At the free end of the solder spool's spindle, something has to hold back the light spring that brakes the spool. It comes off every time the operator changes the spool.

The spindle's main diameter is 18.9. It ends in a shoulder, followed by a seat of 15.9 diameter and 8 length. The spring is 22 outside, of 0.9 wire, and pushes outwards with 2.5 N. It has its right length when this part stops against the shoulder. The spool's bore is 19, so spools slide off over the whole spindle once this part is gone. Beyond the end there is free space. Clean hands, one hexagon key, 300 a year.

A plain set collar is enough for 2.5 N. It is turned from 6061, 26 in diameter, so the 22 mm spring bears fully on its face. At 8 thick it is as long as the seat.

The bore is 16.0 on a 15.9 seat, loose enough to slide by hand, with a 0.4 chamfer at one end to start it easily. The shoulder sets the position, so the spring gets the same length after every spool change and the operator has nothing to adjust.

One M4 set screw at mid-thickness locks it. A plain steel screw would mark the seat in time. The seat is 3 mm smaller than the spool's bore, so a burr can't catch the spool, but it could jam the collar, which has only 0.1 play there and comes off at every spool change. So the set screw must have a nylon tip: it leaves the aluminium smooth, and 2.5 N is little for it to hold.

The part in CadQuery (millimetres):

```python
"""Spool collar."""

import cadquery as cq

LEAD_IN = 0.4
KEEPER_D = 26
KEEPER_T = 8
KEEPER_SEAT = 15.9


def seat(body, d):
    """A reamed or bored H7 hole with its lead-in."""
    return body.faces(">Z").workplane().cskHole(d, d + 2 * LEAD_IN, 90)


collar = cq.Workplane("XY").circle(KEEPER_D / 2).extrude(KEEPER_T)
collar = seat(collar, KEEPER_SEAT + 0.1)

tap_hole = cq.Workplane("YZ", origin=(0, 0, KEEPER_T / 2)).circle(4 / 2).extrude(KEEPER_D)
collar = collar.cut(tap_hole)

result = collar
```
